- Holds the removable post of a curl pad upright on a weight bench, and carries the leg lever's pivot.
- Datum: centre of the socket's mouth; depths are downward from it.
- Post: 40 mm square, guided by two plastic liners, 45.7 mm square outside. One fills the first 35 mm; the other lies 74 to 109 mm down.
- Liner studs: 11 mm across. The upper pair points sideways at 23 mm depth, the lower pair fore and aft at 86 mm.
- Locking pin: M18 barrel from the rear, axis at 58 mm depth.
- Lever pivot: 60 mm in front, 88 mm down. Its hub has a 25 mm radius.
- Knee roller axis: 41 mm behind, 135 mm down.
- Below: the beam's top, 211 mm down on the axis, sloping 8° down to the rear.
- Loads: at the pivot, 780 N forward with 450 N down; on the curl pad, 450 N down.
- Indoors, sweat. 2,000 a year.

Everything here hangs on one upright, so I make it a single square tube, welded to the beam.

The liners set its bore: 46 mm inside leaves 0.15 mm on each side of their 45.7 mm. With a 2 mm wall that is stock 50 x 50 tube. Its front face lies 35 mm from the lever's pivot, 10 mm clear of the hub.

At the foot, the lever's load gives 780 x 0.123 + 450 x 0.060 = 123 Nm. On a section modulus of about 5,700 mm³ that is 22 MPa, so mild steel S235 is enough.

The tube is sawn square at the mouth and at 8° at the foot, then drilled in a jig. Two pairs of 12 mm holes catch the liners' studs. A 19 mm hole, in the rear wall only, lets the M18 barrel through to the post. The tube is powder coated after welding.

The model, in FreeCAD:

```python
"""Socket.

The origin is on the tube's axis at its foot, on the beam's top; z points up and +x to the rear.
The mouth, from which the brief measures depths, is at z = length. Heights in the constants are from the floor.
"""

from math import cos, radians, sin
import FreeCAD as App
import Part
from FreeCAD import Vector

FRAME_H, SQUARE = 50, 50
WALL, BORE_R = 2, 1  # tube walls, and the tubes' inside corners
NOSE, BEAM_SLOPE = (-38, 466), 8
STUD_AT = 23
STUD_HOLE = 12
SOCKET_X = 38
SOCKET_TOP = 692
POST_PIN_Z = 634
LOWER_LINER_Z = 583  # it guides the post's foot at every height
BARREL_THREAD = 18


def step(point, length, angle):
    return point[0] + length * cos(radians(angle)), point[1] + length * sin(radians(angle))


def meet(point, angle, other, other_angle):
    """Where two lines of the side view cross."""
    a = radians(other_angle)
    return step(point, ((other[0] - point[0]) * sin(a) - (other[1] - point[1]) * cos(a)) / sin(a - radians(angle)), angle)


SOCKET_FOOT = meet((SOCKET_X, 0), 90, step(NOSE, FRAME_H / 2, 90 - BEAM_SLOPE), -BEAM_SLOPE)
length = SOCKET_TOP - SOCKET_FOOT[1]


def box_section(size, corner):
    box = Part.makeBox(size, size, length + SQUARE / 2, Vector(-size / 2, -size / 2, -SQUARE / 2))
    return box.makeFillet(corner, [e for e in box.Edges if e.BoundBox.ZLength > 1])


tube = box_section(SQUARE, WALL + BORE_R).cut(box_section(SQUARE - 2 * WALL, BORE_R))

# the foot is cut to the slope of the beam
foot = Part.makeBox(2 * SQUARE, 2 * SQUARE, SQUARE, Vector(-SQUARE, -SQUARE, -SQUARE))
foot.rotate(Vector(0, 0, 0), Vector(0, 1, 0), BEAM_SLOPE)

top_stud = Part.makeCylinder(
    STUD_HOLE / 2, 2 * SQUARE, Vector(0, -SQUARE, length - STUD_AT), Vector(0, 1, 0)
)
lower_stud = Part.makeCylinder(
    STUD_HOLE / 2, 2 * SQUARE, Vector(-SQUARE, 0, LOWER_LINER_Z + STUD_AT - SOCKET_FOOT[1]), Vector(1, 0, 0)
)
# the barrel goes through the +x wall only
barrel = Part.makeCylinder(
    (BARREL_THREAD + 1) / 2, SQUARE, Vector(0, 0, POST_PIN_Z - SOCKET_FOOT[1]), Vector(1, 0, 0)
)

result = tube.cut(foot).cut(top_stud).cut(barrel).cut(lower_stud)
Part.show(result)
```
